A chiller's steel tank holds 3 L of liquid, down to −15 °C in a 30 °C room. This part insulates and supports it. Datum: centre of the tank floor's underside; x forward, y right seen from the front, mm.

- Tank: Ø172, lower edge radius 6.5; rim Ø198, 1 thick, top 162 up. Full weight 5 kg.
- Shelf: 20 below.
- Steel rails hold the part at 157 up, within radius 106.
- Two upright lagged hoses, Ø35: (−109,±46).
- Tubes welded into the floor: Ø10 at (35,0) and (−35,−60), Ø13 at (−30,0). A probe well, Ø8 at (0,−35), ends 5 below; a Ø4 probe leaves it.
- A Ø13 elbow, welded on beforehand, leaves the wall 61 up, towards (−109,46).
- The finished tank and this part are put together along the axis.
- Heat leak: small beside 400 W of cooling. Dew must not soak it.
- 2,000 a year.

Insulation that also carries the tank is best made as one cup. It is closed-cell foam, which takes up no dew, risen in a shut mould that parts at the rim.

The floor is 20 mm thick. The wall is 20 mm at the top, where the rails hold it, and 17 mm at the foot, a taper that releases it from the mould. Taking 0.04 W/mK for the foam, 0.12 m² and 45 K leak 0.04 × 0.12 × 45 / 0.0185, about 12 W. The full tank presses on the floor with 49 N over 232 cm², only 2 kPa.

Two flutes make room for the lagged hoses and leave at least 13 mm of foam beside the tank's wall. From the elbow up to the rim the wall has a slot 13 mm wide, since the elbow is already welded on when the tank goes in. A separate strip of closed-cell foam is then glued into the slot above the elbow, or dew and ice would gather on the bare wall there.

The tubes pass through holes 2 mm wider than themselves. Recesses 6 mm deep round them clear the welds and the end of the probe well. The tank's rim lies in a step, flush with the foam.

The part in FreeCAD (millimetres):

```python
"""Jacket."""

from math import atan2, degrees
import FreeCAD as App
import Part
from FreeCAD import Vector

TOP = 516
PLATE = 1.5
SHELF_Z = 332.5
SHELF_TOP = SHELF_Z + PLATE
NOZZLE_X = -104
NOZZLE_Y = 46
PORTS = [(NOZZLE_X, -NOZZLE_Y), (NOZZLE_X, NOZZLE_Y)]
PORT_R = 17.5
TANK_X, TANK_R, TANK_T, TANK_FILLET, RIM_R, JACKET = 5, 85, 1, 5.5, 99, 20
TANK_Z, JACKET_R = SHELF_TOP + JACKET, TANK_R + TANK_T + JACKET
SPIGOT_TUBE = (13, 1.5)
ELBOW_Z = 415
WELL_D = 8
WELL_Z = 349
PROBE_D = 4
COIL_TUBE = (10, 1.2)
COIL_R = 60
COIL_LEAD = 35
RISER, TAIL, OUTLET, WELL = (COIL_LEAD, 0), (-COIL_LEAD, -COIL_R), (-30, 0), (0, -35)
FLOOR_HOLES = [(RISER, COIL_TUBE[0]), (TAIL, COIL_TUBE[0]), (OUTLET, SPIGOT_TUBE[0]), (WELL, WELL_D)]
ELBOW_ANGLE = degrees(atan2(NOZZLE_Y, NOZZLE_X - TANK_X))
X = Vector(1, 0, 0)
Z = Vector(0, 0, 1)


def jacket_body():
    """The jacket's outside, up to the tank's rim, with a flute for each lagged hose."""
    height = TOP - SHELF_TOP
    body = Part.makeCone(JACKET_R - 3, JACKET_R, height, Vector(0, 0, -JACKET))
    body = body.rotated(Vector(), Z, ELBOW_ANGLE)  # the cone's seam falls in a flute
    flutes = [
        Part.makeCone(PORT_R, PORT_R + 1.6, height, Vector(x - TANK_X, y, height - JACKET), -Z)
        for x, y in PORTS
    ]
    return body.cut(flutes)


def jacket_cup():
    rim = TOP - TANK_Z - TANK_T
    cup = jacket_body()
    cup = cup.cut(Part.makeCylinder(RIM_R + 0.3, TANK_T, Vector(0, 0, rim)))
    cup = cup.cut(Part.makeCylinder(TANK_R + TANK_T, rim))
    for z, radius in ((0, TANK_FILLET + TANK_T), (rim, TANK_FILLET)):
        edges = [
            e for e in cup.Edges
            if isinstance(e.Curve, Part.Circle)
            and abs(e.CenterOfMass.z - z) < 0.1
            and abs(e.Curve.Radius - TANK_R - TANK_T) < 0.01
        ]
        cup = cup.makeFillet(radius, edges)
    return cup


def elbow_slot():
    x, r = TANK_R - 2 * JACKET, SPIGOT_TUBE[0] / 2
    z, top = ELBOW_Z - TANK_Z, TOP - TANK_Z + 1
    arc = Part.Arc(Vector(x, -r, z), Vector(x, 0, z - r), Vector(x, r, z)).toShape()
    sides = Part.makePolygon([Vector(x, r, z), Vector(x, r, top), Vector(x, -r, top), Vector(x, -r, z)])
    slot = Part.Face(Part.Wire([arc] + sides.Edges)).extrude(X * (4 * JACKET))
    return slot.rotated(Vector(), Z, ELBOW_ANGLE)


jacket = jacket_cup()
for at, d in FLOOR_HOLES:
    weld = TANK_Z - WELL_Z + 1
    hole_r = PROBE_D / 2 if at == WELL else d / 2 + 1
    jacket = jacket.cut(Part.makeCylinder(d / 2 + 2, 2 * weld, Vector(at[0], at[1], -weld)))  # room for the weld
    jacket = jacket.cut(Part.makeCylinder(hole_r, JACKET, Vector(at[0], at[1], -JACKET - 1)))
jacket = jacket.cut(elbow_slot())  # lets the return elbow down

result = jacket.removeSplitter()
Part.show(result)
```
